All cables and air enter a robot's base through this plate, which closes an opening 96 mm wide and 112 mm high in a flat cast face at least 125 by 140 mm, on a gasket squeezed to 0.8 mm, to IP67. From the centre of the opening, seen from outside, the casting has ten M4 threads round a rectangle of 107 by 123 mm, three across and four up; the plate carries a size 16 B connector centred 26 mm to the right, with a 35 by 82 mm cut-out, a 43 by 113 mm flange and M4 screws on 32 by 103 mm. Two M10 x 1 air fittings for 5 bar sit 28 mm to the left, at 7 mm up and 23 mm down, and an M4 earth screw 28 mm left and 40 mm up; 2,000 plates are needed a year.

Everything on this plate lies in one plane, so it is laser-cut from 5052 sheet; the holes are then drilled and tapped in a jig. It is painted, except at the earth tag and screw seats, which must conduct.

The plate is 118 by 134 mm and overlaps the opening by 11 mm all round. The fixing screws run down the middle of that band, 5.5 mm from the edge and at most 53.5 mm apart, so the gasket is pressed along its whole length. Their 7 mm heads clear the connector's flange by 2.5 mm at the nearest.

The thickness is 5 mm because the fittings screw straight into the plate. It gives five turns to the M10 x 1 threads and seven to the M4 ones, so no loose nuts are needed inside the base.

CAD program (CadQuery, mm):

```python
"""Rear plate."""

import cadquery as cq

CLEARANCE = {2.5: 2.9, 3: 3.4, 4: 4.5, 5: 5.5, 6: 6.6, 8: 9}
REAR_PLATE = dict(w=118, h=134, t=5, screws=(107, 123), rows=(3, 4))
CONNECTOR = dict(y=26, window=(35, 82), screws=(32, 103))  # 16 B bulkhead housing, with the standard cut-out for inserts 34 wide
AIR_FITTINGS, AIR_THREAD, EARTH_STUD = [(-28, -23), (-28, 7)], (10, 1), (-28, 40)


def grid(dx, dy):
    return [(i * dx / 2, j * dy / 2) for i in (-1, 1) for j in (-1, 1)]


def border(dx, dy, nx, ny):
    """Evenly spaced points round a rectangle."""
    return [(dx * (i / (nx - 1) - 0.5), dy * (j / (ny - 1) - 0.5)) for i in range(nx) for j in range(ny) if i in (0, nx - 1) or j in (0, ny - 1)]


REAR_SCREWS = border(*REAR_PLATE["screws"], *REAR_PLATE["rows"])
CONNECTOR_SCREWS = [(CONNECTOR["y"] + x, y) for x, y in grid(*CONNECTOR["screws"])]

window = (
    cq.Workplane("XY")
    .center(CONNECTOR["y"], 0)
    .rect(*CONNECTOR["window"])
    .extrude(REAR_PLATE["t"])
    .edges("|Z")
    .fillet(2)
)

plate = (
    cq.Workplane("XY")
    .rect(REAR_PLATE["w"], REAR_PLATE["h"])
    .extrude(REAR_PLATE["t"])
    .edges("|Z")
    .fillet(5.5)
    .cut(window)
    .faces(">Z")
    .workplane(origin=(0, 0, 0))
    .pushPoints(REAR_SCREWS)
    .hole(CLEARANCE[4])
    .pushPoints(CONNECTOR_SCREWS + [EARTH_STUD])
    .hole(4)
    .pushPoints(AIR_FITTINGS)
    .hole(AIR_THREAD[0])
)

result = plate
```
